Meal trays on a hospital cart stand on this shelf, which hangs between two upright side plates 450.4 mm apart. The plates touch its side edges only from about 285 to 420 mm behind its front edge; everything ahead of that is free, so that patients can reach in. Four trays must stand on it in two rows, their feet taking 420 mm from front to back. A cable cover, 14 mm wide and 7 mm deep, runs up the inside of the right plate, 323 mm behind the front edge. The load is 15 kg, evenly spread, with a sag of no more than 8 mm at the front. It is wiped with disinfectant many times a day. Two go into each cart, 24 a year.

A plain flat plate is easiest to wipe, so I avoid ribs and folded edges and let thickness do the work. It measures 450.4 x 435 mm, which carries all the trays' feet, and is 3 mm thick.

It is welded to the side plates along the whole contact, so only the notch for the cable cover leaves a gap to hold dirt. If only the 132 mm strip between the welds carried load and shelf, 195 N over a 450 mm span would give about 55 MPa. The free front adds twist, with a peak at the front ends of the welds, so I choose S355. I estimate 5 mm of sag, still to be tested; a 2 mm plate would sag over three times as much.

A notch 7.7 mm deep and 15.4 mm wide clears the cable cover by 0.7 mm. The corners have 5 mm radii. The plate is laser-cut, and coated once the rack is welded.

The model, in CadQuery:

```python
"""Shelf. The origin is the middle of its underside; the front edge lies at y = -217.5 and the right side plate at +x.
MAST_Y, the cable cover's place, is measured from the cart's middle, which lies SHELF_Y ahead of the shelf's."""

import cadquery as cq

BASE_W = 450
PLATE = 3
RACK_W = BASE_W + 0.4
SHELF_L = 435
SHELF_Y = 2.5
SHELF_R = 5
MAST_Y = 108
COVER_W = 14
COVER_H = 7
COVER_PLAY = 0.7


def cable_notch(width):
    return (
        cq.Workplane("XY")
        .center(RACK_W / 2, MAST_Y)
        .rect(2 * (COVER_H + COVER_PLAY), width + 2 * COVER_PLAY)
        .extrude(PLATE)
        .edges("|Z")
        .fillet(1)
    )


shelf = (
    cq.Workplane("XY")
    .rect(RACK_W, SHELF_L)
    .extrude(PLATE)
    .edges("|Z")
    .fillet(SHELF_R)
    .cut(cable_notch(COVER_W).translate((0, -SHELF_Y, 0)))
)

result = shelf
```
